Two fans blow up through a steel deck into a heat sink. This duct must send the air out at the rear only. Millimetres: x from the centre plane, y rearward, z above the deck.

- Fan slots: x ±91, y 283 to 367.
- Heat sink: 214×150, centred at y 355, fins along y, tips at z 7.3, base's underside at z 47.3. It is lowered in by hand, up to 2.5 off centre as the fins enter and 0.3 when seated. It can reach 85 °C.
- Slotted rear panel: inner face y 545. Above it the rear is open from z 40.8 to 64.8, over x ±122.
- M4 threads in the deck at (±120, 290) and (±120, 430).
- Posts, diameter 18, at (±128, 245) and (±128, 470).
- Moving parts pass above z 50, and above z 43.3 behind y 527.
- With the sink out, a hand may press on the duct.
- 3,000 a year; any mould must open in one straight pull.

The deck already makes a floor, so the duct is a tub turned upside down, with 2.5 mm walls and 1° of draft, moulded in one pull. PC-ABS V0 stops burning by itself; how it holds its shape beside a sink at 85 °C is to be tested.

- **Air path:** the front is closed at y = 265. The rear mouth ends 0.5 to 1.2 mm before the slotted panel, so little hot air gets back to the fans.
- **Sink opening:** 217 × 153 mm, 1.5 mm clear all round. A 45° lead-in widens this to 3.5 mm at the top, which catches a sink 2.5 mm off centre.
- **Roof:** 48.8 mm high, so the seated sink's base stands 1.5 mm deep in the opening, 2 mm from its edge. Behind y = 515 it steps down to 40.8 mm, 2.5 mm under the moving parts. The step is open to the rear.
- **Vanes:** eight hang from the rear roof to 0.5 mm above the deck. Pressed by a hand, they land there.

The part in CadQuery (millimetres):

```python
"""Duct."""

from math import radians, tan
import cadquery as cq

NOTCH_Z = (178, 202)
SHEET = 1.2
DECK_Z = 136
DECK_TOP = DECK_Z + SHEET
DUCT_X, DUCT_Y, DUCT_TOP, DUCT_WALL, VANE_PITCH = 113, (265, 515, 544.5), 186, 2.5, 28.5  # front, step and mouth
DUCT_SCREWS = [(x, y) for x in (-120, 120) for y in (290, 430)]
MID = 355
SINK = (214, 150)


def slope(degrees):
    return tan(radians(degrees))


def grown(size, by):
    return [v + 2 * by for v in size]


def clearance(d):
    return {3: 3.4, 4: 4.5, 5: 5.5}[d]


def behind(y, z, degrees):
    """All that lies behind a leaning plane through y and z."""
    low, top, back = -10, 60, 700
    return (
        cq.Workplane("YZ")
        .polyline([
            (y + (z - low) * slope(degrees), low),
            (back, low),
            (back, top),
            (y + (z - top) * slope(degrees), top),
        ])
        .close()
        .extrude(200, both=True)
    )


def duct_form(inset):
    """A tub, upside down, round the heat sink; behind an open step it runs on under the moving parts to the rear panel."""
    size = grown((2 * DUCT_X, 400), -inset)
    outline = cq.Sketch().rect(*size).vertices().fillet(8 - inset)
    base = cq.Workplane("XY", origin=(0, DUCT_Y[0] + 200, 0))
    tall = base.placeSketch(outline).extrude(DUCT_TOP - DECK_TOP - inset, taper=1)
    low = base.placeSketch(outline).extrude(NOTCH_Z[0] - DECK_TOP - inset, taper=1)
    return tall.cut(behind(DUCT_Y[1], DUCT_TOP - DECK_TOP, 3)).union(low)


high, vane_y = DUCT_TOP - DECK_TOP, (MID + SINK[1] / 2 + 6, DUCT_Y[2] - 2.5)

# tub with its screw ears
ears = (
    cq.Workplane("XY")
    .pushPoints([(0, y) for x, y in DUCT_SCREWS[:2]])
    .box(2 * DUCT_X + 26, 16, DUCT_WALL, centered=(True, True, False))
    .edges("|Z")
    .fillet(3)
)
duct = duct_form(0).union(ears).cut(duct_form(DUCT_WALL))

# vanes, thicker towards the top
vane_size = (1.4, vane_y[1] - vane_y[0])
vane = (
    cq.Workplane("XY", origin=(0, sum(vane_y) / 2, 0.5))
    .rect(*vane_size)
    .workplane(offset=high - 0.5)
    .rect(*grown(vane_size, (high - 0.5) * slope(0.6)))
    .loft(ruled=True)
)
vane_limit = duct_form(1)
for k in range(8):
    duct = duct.union(vane.translate(((k - 3.5) * VANE_PITCH, 0, 0)).intersect(vane_limit))

# mouth
duct = duct.cut(behind(DUCT_Y[2], 0, 1))

# window for the heat sink, flared at the top
window = grown(SINK, 1.5)
duct = duct.cut(
    cq.Workplane("XY", origin=(0, MID, high))
    .box(*window, 2 * DUCT_WALL)
    .edges("|Z")
    .fillet(2)
)
duct = duct.edges(
    cq.selectors.BoxSelector(
        (-window[0] / 2 - 1, MID - window[1] / 2 - 1, high - 0.1),
        (window[0] / 2 + 1, MID + window[1] / 2 + 1, high + 0.1),
    )
).chamfer(2)

# screw holes
duct = duct.cut(
    cq.Workplane("XY").pushPoints(DUCT_SCREWS).circle(clearance(4) / 2).extrude(DUCT_WALL)
)

result = duct
```
